This housing holds the motor of a robot's shoulder joint behind a bought reducer, 62 mm across, which has a 48 mm spigot 1.5 mm long and six M3 screws on a 56 mm circle that reach 6.2 mm past the joint face. Going back from that face, it must seat a 10 x 19 x 5 mm ball bearing from 2.7 mm, a 50 mm stator whose 14 mm stack starts at 12 mm and whose windings, 47 mm across, stand out 4 mm at each end, and a pressed-in bearing plate of 57.08 mm from 30.8 to 33.8 mm, then surround a 48 mm brake and a 41 mm circuit board up to a sealed cap, 62 mm outside and 58 inside, at 48.3 mm. It takes the motor's reaction, about 1 N m, leads its heat away, and must pass a 63 mm bore; 240 a year.

Both bearings and the stator have to run true to each other, so one turned cup holds them all. Aluminium 6061 carries the stator's heat to the outside, and the load is slight. The outside is 62 mm, flush with the reducer, and is painted.

In front, a 48.02 mm recess 1.7 mm deep centres the reducer. Behind it a web just under 6 mm thick holds the bearing, with a 1 mm lip as its stop.

From the back the bores step down, so the bearing seat, stator bore and plate seat can be cut in one clamping. The plate presses into 57 mm. The stator is bonded into 50.05 mm against a shoulder 1.1 mm wide, and the windings get 47.8 mm.

At the rear the wall thins to 2.35 mm. That opens the bore to 57.3 mm, so that the plate slides freely up to its seat, and still leaves a face for the cap's seal. The six M3 threads are 7.5 mm deep, more than the screws need.

The model, in CadQuery:

```python
"""Large motor housing. Its joint face with the reducer is at z = -31, and it runs back from there toward -z."""

import math
import cadquery as cq

D = 62
UNIT = 31
SPIGOT = 48
PCD = 56
SCREW = 3
SCREWS = 6
LENGTH = 40
MOTOR = 50
STACK = 14
OVERHANG = 4
ROOM = 57
ROTOR_BEARING = (10, 19, 5)
DRIVER_T = 1.2
RING_ROOM = 4.5
TIGHT = 0.01
PITCH = {2: 0.4, 2.5: 0.45, 3: 0.5, 4: 0.7, 5: 0.8, 6: 1, 8: 1.25}


def spin(section):
    """Turns a closed (r, z) section about the z axis."""
    return cq.Workplane("XZ").polyline(section).close().revolve(360, (0, 0, 0), (0, 1, 0))


def broken(section, c=0.3):
    """A turned section in which each corner marked (r, z, True) has a lead-in chamfer."""
    out = []
    for k, p in enumerate(section):
        if len(p) == 2:
            out.append(p)
            continue
        for q in (section[k - 1], section[(k + 1) % len(section)]):
            f = c / math.dist(p[:2], q[:2])
            out.append((p[0] + f * (q[0] - p[0]), p[1] + f * (q[1] - p[1])))
    return out


def tapped(m, z, deep):
    """Cutter for a blind tapped hole down from z. Threads are plain, at their major diameter."""
    r = (m - PITCH[m]) / 2
    depth = deep + 2 * PITCH[m]
    return spin([(0, z), (m / 2, z), (m / 2, z - deep), (r, z - deep), (r, z - depth), (0, z - depth - 0.6 * r)])


# Where each part of the actuator ends, from the reducer's seat back to the driver board
case = -UNIT
wall = case - 7.5
stack_top = wall - 0.5 - OVERHANG
stack_end = stack_top - STACK
seat = stack_end - OVERHANG - 0.8
plate = seat - 3
brake = plate - 7
board = brake - RING_ROOM - 1.8
board_back = board - DRIVER_T
front_bearing = wall - 0.2

# Radii of the turned section
r = D / 2
spigot = SPIGOT / 2 + 0.01
room = ROOM / 2
stator = MOTOR / 2 + 0.025
coils = MOTOR / 2 - 1.1
bearing = (ROTOR_BEARING[1] - TIGHT) / 2
shoulder = front_bearing + ROTOR_BEARING[2]

housing = spin(broken([
    (8, case - 1.7), (spigot, case - 1.7), (spigot, case, True),
    (r, case, True), (r, board_back, True),
    (room + 0.15, board_back, True), (room + 0.15, plate - 2),
    (room, plate - 1), (room, seat),
    (stator, seat, True), (stator, stack_top), (coils, stack_top), (coils, wall),
    (bearing, wall, True), (bearing, shoulder), (8, shoulder),
]))

hole = tapped(SCREW, case, LENGTH - UNIT - 1.5).val()
case_screws = (
    cq.Workplane("XY")
    .polarArray(PCD / 2, 180 / SCREWS, 360, SCREWS)
    .eachpoint(lambda loc: hole.moved(loc))
)

result = housing.cut(case_screws)
```
